Under the hood of a forestry crawler, a radio receiver and a relay box hang from a level cross tube. Each needs a mounting plate, and one design should serve both. That makes 40 a year.

Datum: the middle of the unit's four screws.

- The screws are M6 × 10, 180 mm apart across and 70 mm apart in height. They pass through ears 3 mm thick.
- The cross tube is 35 mm thick. Its axis runs 173 mm above the datum, in the plane of the plate.
- The heavier unit weighs 1.5 kg. Reckon with shocks of 10 g in any direction.
- The units must come off from one side, with no nut to hold behind.
- Engine vibration, damp and some oil.

With no access behind, the threads must be in the plate. The screws reach 7 mm past the unit's ears, so I choose 6 mm S235 and tap it M6: one diameter of thread, enough for a light unit.

The outline is a T turned upside down. The lower field is 204 × 94 mm, which leaves 12 mm round each screw's centre. A neck 60 mm wide rises to 155 mm above the datum and is welded to the underside of the tube.

The neck is the weak place when the unit shakes fore and aft: 1.5 kg × 10 g = 150 N, × 155 mm = 23 Nm, / 360 mm³ = 65 MPa. Radii of 20 mm where the neck meets the field keep cracks from starting there.

The plate is laser-cut flat, then drilled and tapped.

The part in CadQuery (millimetres):

```python
"""Hanger."""

import cadquery as cq

WELD_GAP = 0.1
TUBE_D = 35
CAGE_X = 420
HOOP_HALF = [(CAGE_X, 1128), (270, 1278)]
PANEL_INSET = TUBE_D / 2 + WELD_GAP
HANGER_Z = 1105
HANGER_BOLTS = (180, 70)
HANGER_T = 6


top, (wide, high) = HOOP_HALF[1][1] - PANEL_INSET - HANGER_Z, (HANGER_BOLTS[0] / 2 + 12, HANGER_BOLTS[1] / 2 + 12)
neck = cq.Workplane("XY").box(2 * 30, HANGER_T, top, centered=(True, True, False))
hanger = (
    cq.Workplane("XY")
    .box(2 * wide, HANGER_T, 2 * high)
    .edges("|Y")
    .fillet(6)
    .union(neck)
    .edges("|Y")
    .edges(cq.selectors.BoxSelector((-31, -HANGER_T, high - 1), (31, HANGER_T, high + 1)))
    .fillet(20)
    .faces("<Y")
    .workplane(origin=(0, 0, 0))
    .rarray(*HANGER_BOLTS, 2, 2)
    .hole(2 * 3)
)

result = hanger
```
